- Job: joins a robotic hand to a robot arm, and lets the hand come off while this piece stays bolted on.
- Datum: the arm's face, z = 0, on the wrist axis.
- Arm: recess 31.5 H7 for a pilot up to 3 mm high; M6 threads on a 50 mm circle at 45°, 135°, 225° and 315°; 6 mm dowel on the same circle at 0°. Screws are M6 × 20 with 10 mm heads.
- Hand: a plastic cuff with a 54.0 mm bore and 68 mm outside. Its edge rests at z = 13.6. Three M3 × 10 screws come in radially at z = 16.8, at 20°, 90° and 160°, with their heads seated at radius 31. The cuff has pockets 11 mm wide and 6.5 mm high over the M6 heads.
- Room: a motor hangs down to z = 21.8.
- Load: 11 N and 1.5 N m, indoors. Low mass matters.
- Quantity: 20 a year.

The load is light: 1.5 N m across screw pairs 35 mm apart is 43 N a pair. The interfaces therefore set the sizes, and mass sets the material. Aluminium 6061-T6 also holds M3 threads that are undone often. The piece is round, so it is turned, and the holes follow on the mill.

- The flange is 60 mm across, just enough to carry the M6 heads, and 13.6 mm thick. An M6 × 20 then enters the arm by 6.4 mm.
- A 53.8 mm spigot centres the cuff. It ends at z = 20, which is 1.8 mm below the motor, and 11 mm cut-outs clear the M6 heads.
- The M3 threads are 7.5 mm deep and the screws engage about 5.9 mm. Their uneven spacing lets the hand go on one way only.
- The middle is bored to 34 mm above a floor with a 25 mm hole, to save mass.
- The pilot is 31.49 mm across and 2.5 mm high. The dowel hole is reamed to 6 mm, 7 mm deep.

The model, in CadQuery:

```python
"""Adapter."""

import math
import cadquery as cq

ADAPTER_D, ADAPTER_H, SPIGOT_D, SPIGOT_H, ADAPTER_CHAMFER = 60, 13.6, 53.8, 6.4, 0.5
ADAPTER_BORE, ADAPTER_HOLLOW, ADAPTER_FLOOR = 25, 34, 4
ISO_PILOT, ISO_PILOT_H, ISO_R, ISO_DOWEL, ISO_DOWEL_L, REAM_STOCK = 31.49, 2.5, 25, 6, 7, 0.2  # pilot 31.5 h7, dowel hole 6 H7
ISO_CLEAR = 6.6
ISO_HEAD_ROOM = 11
CUFF_SCREW_ANGLES, CUFF_SCREW_Z, CUFF_THREAD_L = (20, 90, 160), ADAPTER_H + SPIGOT_H / 2, 7.5  # three M3 from outside, which fit one way only


def toward(angle, radius=1):
    return radius * math.cos(math.radians(angle)), radius * math.sin(math.radians(angle))


ISO_HOLES = [toward(45 + 90 * k, ISO_R) for k in range(4)]

top, c = ADAPTER_H + SPIGOT_H, ADAPTER_CHAMFER
adapter = (
    cq.Workplane("XZ")
    .polyline([
        (ADAPTER_BORE / 2, -ISO_PILOT_H), (ISO_PILOT / 2 - c, -ISO_PILOT_H), (ISO_PILOT / 2, c - ISO_PILOT_H), (ISO_PILOT / 2, 0),
        (ADAPTER_D / 2 - c, 0), (ADAPTER_D / 2, c), (ADAPTER_D / 2, ADAPTER_H), (SPIGOT_D / 2, ADAPTER_H), (SPIGOT_D / 2, top - c), (SPIGOT_D / 2 - c, top),
        (ADAPTER_HOLLOW / 2 + c, top), (ADAPTER_HOLLOW / 2, top - c), (ADAPTER_HOLLOW / 2, ADAPTER_FLOOR), (ADAPTER_BORE / 2, ADAPTER_FLOOR),
    ])
    .close()
    .revolve(360, (0, 0, 0), (0, 1, 0))
)

base = cq.Workplane("XY")
adapter = (
    adapter
    .cut(base.pushPoints(ISO_HOLES).circle(ISO_CLEAR / 2).extrude(ADAPTER_H))
    .cut(cq.Workplane("XY", origin=(0, 0, ADAPTER_H)).pushPoints(ISO_HOLES).circle(ISO_HEAD_ROOM / 2).extrude(SPIGOT_H))
    .cut(cq.Workplane("XY").center(ISO_R, 0).circle(ISO_DOWEL / 2).extrude(ISO_DOWEL_L))
    .cut(cq.Workplane("XY").center(ISO_R, 0).circle((ISO_DOWEL - REAM_STOCK) / 2).extrude(ISO_DOWEL_L + 1))
)

for angle in CUFF_SCREW_ANGLES:
    mouth, inward = (*toward(angle, SPIGOT_D / 2), CUFF_SCREW_Z), (*toward(angle, -1), 0)
    plane = cq.Plane(origin=mouth, xDir=(0, 0, 1), normal=inward)
    adapter = (
        adapter
        .cut(cq.Workplane(plane).circle(3 / 2).extrude(CUFF_THREAD_L))  # M3
        .cut(cq.Workplane(plane).circle(2.5 / 2).extrude((SPIGOT_D - ADAPTER_HOLLOW) / 2 + 1))
    )

result = adapter
```
